Samples of up to 250 mL are poured into this cup and drawn through a membrane at its foot. The user has to see the level and judge the volume.

The cup sits on a funnel base. Heights from the base's flange face:
- The 76 mm flange has a flush magnet cover. The cup's own cover must never touch it.
- A boss, 50 mm across, ends in a thin lip at 6.4 mm.
- Inside the lip, a 47 mm membrane, 0.15 mm thick, lies on a seat at 4 mm that is 40 mm across on the inside. The cup presses on its rim and leaves 35 mm open.

The cup holds a ring magnet, 71 x 56 x 7 mm, closed by a welded ring, 74 x 53 x 1.2 mm. The pull is 16 N, and all of it should reach the membrane.

Room: 170 mm above the flange, neighbours 120 mm apart. Autoclave, 121 °C. 3,000 a year.

Clear, and steamed again and again: that means PPSU, injection moulded with two side splits because the cup is waisted above its flange.

It is 128 mm tall and 70 mm at the rim, with 2 mm walls. The straight part alone holds 305 mL, so a 250 mL sample has room to spare. Six marks, 50 mL apart, are cut 0.3 mm into the outside; the lowest, where the bowl begins to round in, is only 0.2 mm deep.

The sealing land, 46.6 mm outside and 35 mm inside, lies 3.55 mm above the cup's lower face. On the membrane at 4.15 mm it holds the two covers 0.6 mm apart, so the membrane takes the whole pull. Over the rim that is 16 N / 450 mm², about 36 kPa.

A 50.5 mm recess with a lead-in finds the boss, and a groove round the land clears the lip. The magnet has 0.3 mm of play in its groove, because PPSU grows more than ferrite in steam.

The model, in CadQuery:

```python
"""Cup, upright. Height 0 is its own lower face, which stands 0.6 mm above the base's flange face."""

import math
import cadquery as cq

EDGE = 0.5
DRAFT = 1
FLANGE_D = 76
FLANGE_H = 11
FLANGE_R = 0.8
WALL = 2
CUP_H, RIM_D, BOWL_D, BOWL_H, CUP_NECK_D = 128, 70, 64.5, 31, 55.5
MARK_ML, MARKS, MARK_W, MARK_DEPTH, MARK_ARC = 50, 6, 0.6, 0.3, 22
MAGNET_OD, MAGNET_ID, MAGNET_H, MAGNET_PLAY = 71, 56, 7, 0.3  # loose in its groove, for the autoclave
COVER_OD, COVER_ID, COVER_T, GAP = 74, 53, 1.2, 0.6  # the covers never meet: the membrane takes all the pull
BOSS_D = 50
BOSS_H = 4
BOSS_PLAY = 0.25
CUP_LEAD = 0.6
FILTER_T = 0.15
OPEN_D = 35
LAND_D, LIP_ROOF, LIP_EAVE, INNER_R = 46.6, 5, 3.5, 0.5  # the cup's sealing face and the groove for the lip
CLAMP_Z = BOSS_H + FILTER_T - GAP
CUP_LIP = (OPEN_D / 2, CLAMP_Z + 0.6)


def lean(height):
    """What the draft takes over a height."""
    return height * math.tan(math.radians(DRAFT))


def corners(face, *spots):
    return [min(face.Vertices(), key=lambda v: (v.Center() - cq.Vector(*spot)).Length) for spot in spots]


def magnet_groove(way):
    """Outline of the groove for a magnet and the step for its cover, from outside in."""
    out, inn, deep = MAGNET_OD / 2 + MAGNET_PLAY, MAGNET_ID / 2 - MAGNET_PLAY, MAGNET_H + MAGNET_PLAY
    step_out, step_in = COVER_OD / 2, COVER_ID / 2
    steps = [(step_out, 0), (step_out, COVER_T), (out + lean(deep), COVER_T), (out, COVER_T + deep),
             (inn, COVER_T + deep), (inn - lean(deep), COVER_T), (step_in, COVER_T), (step_in, 0)]
    return [(r, way * z) for r, z in steps]


def cup_wall(bottom, inset):
    """The bowl's arc and the straight wall above it."""
    knee, rim = (BOWL_D / 2 - inset, BOWL_H), (RIM_D / 2 - inset, CUP_H)
    return cq.Workplane().moveTo(*rim).lineTo(*knee).tangentArcPoint(bottom, relative=False).wire().val()


def mark_heights():
    """The level of each 50 mL, summed over the inside of the cup."""
    inside, steps = cup_wall(CUP_LIP, WALL), 1200
    spots = sorted((p.y, p.x) for p in inside.positions([k / steps for k in range(steps + 1)]))
    heights, ml = [], 0
    for (z0, r0), (z1, r1) in zip(spots, spots[1:]):
        ml += math.pi * r0 * r1 * (z1 - z0) / 1000
        if ml >= MARK_ML * (len(heights) + 1):
            heights.append(round(z1, 1))
    return heights[:MARKS]


r, recess, land, neck = FLANGE_D / 2, BOSS_D / 2 + BOSS_PLAY, LAND_D / 2, (CUP_NECK_D / 2, FLANGE_H)
outside, inside, roof, eave = cup_wall(neck, 0), cup_wall(CUP_LIP, WALL), CLAMP_Z + LIP_ROOF, CLAMP_Z + LIP_EAVE
rim = [(RIM_D / 2, CUP_H), (RIM_D / 2 - WALL, CUP_H)]
foot = cq.Wire.makePolygon([
    cq.Vector(*p) for p in [
        neck, (r, FLANGE_H - lean(r - neck[0])), (r, 0), *magnet_groove(1), (recess + lean(roof) + CUP_LEAD, 0),
        (recess + lean(roof), 2 * CUP_LEAD), (recess, roof), (land + lean(eave), eave), (land, CLAMP_Z), (OPEN_D / 2, CLAMP_Z), CUP_LIP]
])
top = cq.Edge.makeLine(*[cq.Vector(*p) for p in rim])

half = cq.Face.makeFromWires(cq.Wire.assembleEdges([*foot.Edges(), *inside.Edges(), top, *outside.Edges()]))
half = half.fillet2D(FLANGE_R, corners(half, (r, FLANGE_H), neck))
half = half.fillet2D(INNER_R, corners(half, (recess, roof), (land, eave), *magnet_groove(1)[3:5]))
half = half.fillet2D(EDGE, corners(half, *rim))

# drawn flat and revolved about Y, then stood upright
cup = cq.Workplane().add(half).revolve(360, (0, 0, 0), (0, 1, 0)).rotate((0, 0, 0), (1, 0, 0), 90)

marks = (
    cq.Workplane("XZ")
    .pushPoints([(BOWL_D / 2 + (RIM_D - BOWL_D) / 2 * (z - BOWL_H) / (CUP_H - BOWL_H) - MARK_DEPTH, z) for z in mark_heights()])
    .rect(WALL, MARK_W, centered=(False, True))
    .revolve(MARK_ARC, (0, 0, 0), (0, 1, 0))
    .rotate((0, 0, 0), (0, 0, 1), 180 - MARK_ARC / 2)
)

result = cup.cut(marks)
```
